A demolition robot's upper body needs a removable cover over its left half, against dust, spray and small debris. The right half is its mirror image.

Coordinates: x forward and y left from the slewing axis, z up from the floor.
- It stands on a rim whose top is at z = 710: side at y = 455, front at x = 457 with a R90 corner, tail at x = −580 with a R300 corner.
- It ends at the arm's slot, y = 155. Top no higher than z = 1,130; units inside reach z = 1,110.
- M8 fixing points: on the side at x = 130 and −220, 35 mm above the rim; on top at x = −75 and −430, y = 169.
- A work lamp sits in the front at y = 275, about 100 mm high and 56 to 84 mm wide.
- Cooling air enters through the side.
- One person lifts it off, sideways.
- 60 a year, with one simple forming tool for both halves.

A curved shell at sixty a year, on one cheap tool, points to vacuum forming. I form ABS over a single tool that carries both halves, then cut them apart at the slot. Painted, the shell is light enough for one person.

The process asks for draft and soft corners. The sides lean in by 3°. The front is a shallow R900 arc that runs into a R110 shoulder, and the crown is rounded at 90 mm, so the hot sheet isn't drawn thin at a sharp edge. The wall is 4 mm and the top lies at z = 1,120, which leaves 6 mm over the units inside. That 4 mm is an average: the draw stretches the sheet to about 2.2 times its area, so it must start about 9 mm thick.

Openings are routed afterwards: the lamp's window and six slanted louvres, 90 × 8 mm, in the side. ABS creeps under a tight screw, so each of the four fixing holes is 11 mm, wide enough for a steel sleeve that takes the clamping force. With those four screws out, the cover draws off sideways. The lamp's plug is behind it, so the lead needs enough slack for a hand to reach in and unplug it before the cover comes away.

The part in build123d (millimetres):

```python
"""Left cover."""

import functools
import math
from build123d import *

def sin(angle):
    return math.sin(math.radians(angle))


def cos(angle):
    return math.cos(math.radians(angle))


def tan(angle):
    return math.tan(math.radians(angle))


def polar(start, length, angle):
    return start[0] + length * cos(angle), start[1] + length * sin(angle)


def heading(a, b):
    return math.degrees(math.atan2(b[1] - a[1], b[0] - a[0]))


BODY_FRONT, BODY_HALF, FRONT_R, TAIL_R = 457, 455, 90, 300
BODY_TAIL = -580
RIM_TOP = 710
RIM_T = 4
SEAM = 0.5
TAB_SCREWS = {"side": (130, -220), "tail": (25,)}
TAB_SCREW_UP = 35
LEDGE, LEDGES_AT = (50, 28, 8), (-75, -430)  # under the two top screws: length, width and thickness; places along x
LOUVRE, LOUVRE_A, LOUVRES_X, LOUVRES_Z = (90, 8), 120, (-250, -225, -200), (815, 945)
HOOD_TOP, HOOD_DRAFT, HOOD_WALL = 1120, 3, RIM_T
HOOD_ARC, HOOD_SHOULDER, SHOULDER_R = 900, 168, 110  # the front is a shallow arc from the rim up to a shoulder
HOOD_SLEEVE_D = 11
HOOD_CHORD = (BODY_FRONT, RIM_TOP), (HOOD_SHOULDER, HOOD_TOP)
HOOD_EYE = polar(HOOD_CHORD[0], HOOD_ARC, heading(*HOOD_CHORD) + math.degrees(math.acos(math.dist(*HOOD_CHORD) / 2 / HOOD_ARC)))
SHOULDER_A = math.degrees(math.asin((HOOD_TOP - SHOULDER_R - HOOD_EYE[1]) / (HOOD_ARC - SHOULDER_R)))
SHOULDER_AT = polar(HOOD_EYE, HOOD_ARC - SHOULDER_R, SHOULDER_A)
SLOT_HALF = 155
LAMP_Y = 275
LAMP_A = 39
LAMP_TOP = 84
LAMP_LOW = 56
LAMP_H = 100


def outline(circles):
    """The face that a belt round the circles encloses."""
    circles = [(*c, 0)[:3] for c in circles]
    runs = []
    for a, b in zip(circles, circles[1:] + circles[:1]):
        side = heading(a, b) - math.degrees(math.acos((a[2] - b[2]) / math.dist(a[:2], b[:2])))
        runs.append((polar(a, a[2], side), polar(b, b[2], side)))
    with BuildSketch() as sketch:
        with BuildLine():
            for k, (start, end) in enumerate(runs):
                Line(start, end)
                following = runs[(k + 1) % len(runs)][0]
                if math.dist(end, following) > 1e-6:
                    TangentArc(end, following, tangent=Vector(end) - Vector(start))
        make_face()
    return sketch.sketch


def body_plan(inset, front=BODY_FRONT):
    return [(x, side * y, r - inset) for side, order in ((-1, 1), (1, -1)) for x, y, r in
            [(BODY_TAIL + TAIL_R, BODY_HALF - TAIL_R, TAIL_R), (front - FRONT_R, BODY_HALF - FRONT_R, FRONT_R)][::order]]


def round_the_rim(table, z, side, inset=0):
    """Places on the rim's front, side and tail, with Z outward."""
    walls = {"front": lambda s: ((BODY_FRONT - inset, side * s, z), (1, 0, 0)), "tail": lambda s: ((BODY_TAIL + inset, side * s, z), (-1, 0, 0)),
             "side": lambda s: ((s, side * (BODY_HALF - inset), z), (0, side, 0))}
    spots = [walls[wall](s) for wall, places in table.items() for s in places]
    return [Plane(at, x_dir=Vector(0, 0, 1).cross(Vector(out)), z_dir=out).location for at, out in spots]


def hood_profile(inset, back, low):
    """The body seen from the side, drawn in by inset: a flat top, the shoulder, and the front's arc down to low."""
    arc, top = HOOD_ARC - inset, HOOD_TOP - inset
    foot = math.degrees(math.asin((low - HOOD_EYE[1]) / arc))
    with BuildSketch() as sketch:
        with BuildLine():
            CenterArc(HOOD_EYE, arc, foot, SHOULDER_A - foot)
            CenterArc(SHOULDER_AT, SHOULDER_R - inset, SHOULDER_A, 90 - SHOULDER_A)
            Polyline((SHOULDER_AT[0], top), (back, top), (back, low), polar(HOOD_EYE, arc, foot))
        make_face()
    return sketch.sketch


@functools.cache
def hood_body(inset):
    """The body's skin above the rim, both sides in one, drawn in by inset; it runs 20 past the rim's top."""
    low = RIM_TOP - 20
    spread = 20 * tan(HOOD_DRAFT) - inset / cos(HOOD_DRAFT)
    with BuildPart() as skin:
        extrude(Plane.XY.offset(low) * outline(body_plan(-spread, 2 * BODY_FRONT)), HOOD_TOP - low + 10, taper=HOOD_DRAFT)
        extrude(Plane.XZ * hood_profile(inset, 2 * BODY_TAIL, low - 10), 2 * BODY_HALF, both=True, mode=Mode.INTERSECT)
        on_front = lambda p: p.X > SHOULDER_AT[0] and p.Z > low + 1
        crown = [e for e in skin.edges() if abs((e @ 0.5).Z - HOOD_TOP + inset) < 0.01 or on_front(e @ 0.5)]
        fillet([e for e in crown if (e @ 0.5).X < -1 or abs((e @ 0.5).Y) > 1], FRONT_R - inset)
    return skin.part


def lamp_window(side, over=0):
    """The lamp's opening as seen from above, which is how it is routed."""
    x, reach = polar(HOOD_EYE, HOOD_ARC, LAMP_A)[0], LAMP_H / 2 * sin(LAMP_A)
    low, top = (x + reach - 6, LAMP_LOW / 2 - 5), (x - reach, LAMP_TOP / 2 - 5)
    return outline([(at, side * LAMP_Y + way * half, 6 + over) for (at, half), way in ((low, -1), (low, 1), (top, 1), (top, -1))])


ON_TAB = Rot(-HOOD_DRAFT, 0, 0) * Pos(0, TAB_SCREW_UP)
LEDGE_Y = SLOT_HALF + LEDGE[1] / 2


def tab_places(side):
    return round_the_rim({"side": TAB_SCREWS["side"]}, RIM_TOP, side, RIM_T)


def hood_screws(side):
    """Two on the side, in tabs behind the cover, and two on top, in ledges under it"""
    return [tab * ON_TAB * Pos(0, 0, HOOD_WALL) for tab in tab_places(side)], [Pos(x, side * LEDGE_Y, HOOD_TOP) for x in LEDGES_AT]


side = 1

with BuildPart() as cover:
    add(hood_body(0))
    add(hood_body(HOOD_WALL), mode=Mode.SUBTRACT)
    split(bisect_by=Plane.XY.offset(RIM_TOP + SEAM))
    split(bisect_by=Plane((0, side * (SLOT_HALF + 1), 0), z_dir=(0, side, 0)))
    extrude(lamp_window(side), HOOD_TOP, dir=(0, 0, 1), mode=Mode.SUBTRACT)
    with BuildSketch(Plane.XZ.offset(-side * BODY_HALF)):
        with Locations(*[(x, z) for x in LOUVRES_X for z in LOUVRES_Z]):
            SlotOverall(*LOUVRE, rotation=LOUVRE_A)
    extrude(amount=40, both=True, mode=Mode.SUBTRACT)
    with Locations(*sum(hood_screws(side), [])):
        Cylinder(HOOD_SLEEVE_D / 2, 4 * HOOD_WALL, mode=Mode.SUBTRACT)

result = cover.part
```
